Design the beam across the middle of a raft's roof, between two hinged solar hatches; ten a year. It drops in between ring members whose inner faces are 2,120 mm apart, with its top flush with theirs, and is hung from them by plates at its ends. The hatch frames' inner rails come down on it, their edges 35 mm either side of its centreline. A camera mast stands on it 140 mm from mid-length, held by four M8 screws on a 70 × 34 mm pattern. Two mast cables pass down through it: a 26 mm grommet flange hangs under the mast's foot, and a second grommet needs a 20 mm hole below. Other cables run from 54 mm below the top. Shut hatches put 480 N on it, open ones 0.8 kN at each of four spring lugs, 1,024 mm from mid-length; the mast adds 65 N, outdoors.

I choose stainless box section, 120 × 50 × 4 mm, laid flat. Its width puts 25 mm of metal under each hatch rail and leaves the middle free for the mast. Its depth stays above the cables. Sawn to 2,112 mm, it has 4 mm of play at each end, so it can be lifted out.

The hatch weight and the beam's own, spread along it, and the mast bend it with about 220 N m. The springs press so near the ends that open hatches bend it less. At the cable holes 220 N m gives roughly 12 MPa, so stiffness and landing width set the section, not strength.

Four 11 mm holes in the top take M8 rivet nuts, because a 4 mm wall is thin for a thread. The top cable hole is 28 mm, to clear the upper grommet's flange, and the bottom one is 20 mm for its own grommet. All are drilled in a jig before the spine is welded to its end plates and painted.

CAD program (CadQuery, mm):

```python
"""Spine."""

import cadquery as cq

BOTH = (-1, 1)
TUBE, TUBE_WALL, TUBE_R = 50, 4, 6
HALF = TUBE / 2
GRID = 1085
GRID_IN = GRID - HALF
SPINE_W = 120
SPINE_GAP = 4
RIVET_NUT_D = {6: 9, 8: 11}
MAST_AT = -140
MAST_CABLE_D = 20
MAST_SCREWS = [(x * 35, y * 17) for x in BOTH for y in BOTH]

length = 2 * (GRID_IN - SPINE_GAP)
depth = TUBE_WALL + 8  # through one wall of the tube

bore = (
    cq.Workplane("XY")
    .box(length, SPINE_W - 2 * TUBE_WALL, TUBE - 2 * TUBE_WALL)
    .edges("|X").fillet(TUBE_R - TUBE_WALL)
)
tube = cq.Workplane("XY").box(length, SPINE_W, TUBE).edges("|X").fillet(TUBE_R).cut(bore)

top = cq.Workplane("XY", origin=(MAST_AT, 0, HALF))
bottom = cq.Workplane("XY", origin=(MAST_AT, 0, -HALF))

result = (
    tube
    # The holes for M8 rivet nuts in the tube's top
    .copyWorkplane(top).pushPoints(MAST_SCREWS).circle(RIVET_NUT_D[8] / 2).cutBlind(-depth)
    # The mast cable's way through both walls
    .copyWorkplane(top).circle((MAST_CABLE_D + 8) / 2).cutBlind(-depth)
    .copyWorkplane(bottom).circle(MAST_CABLE_D / 2).cutBlind(depth)
)
```
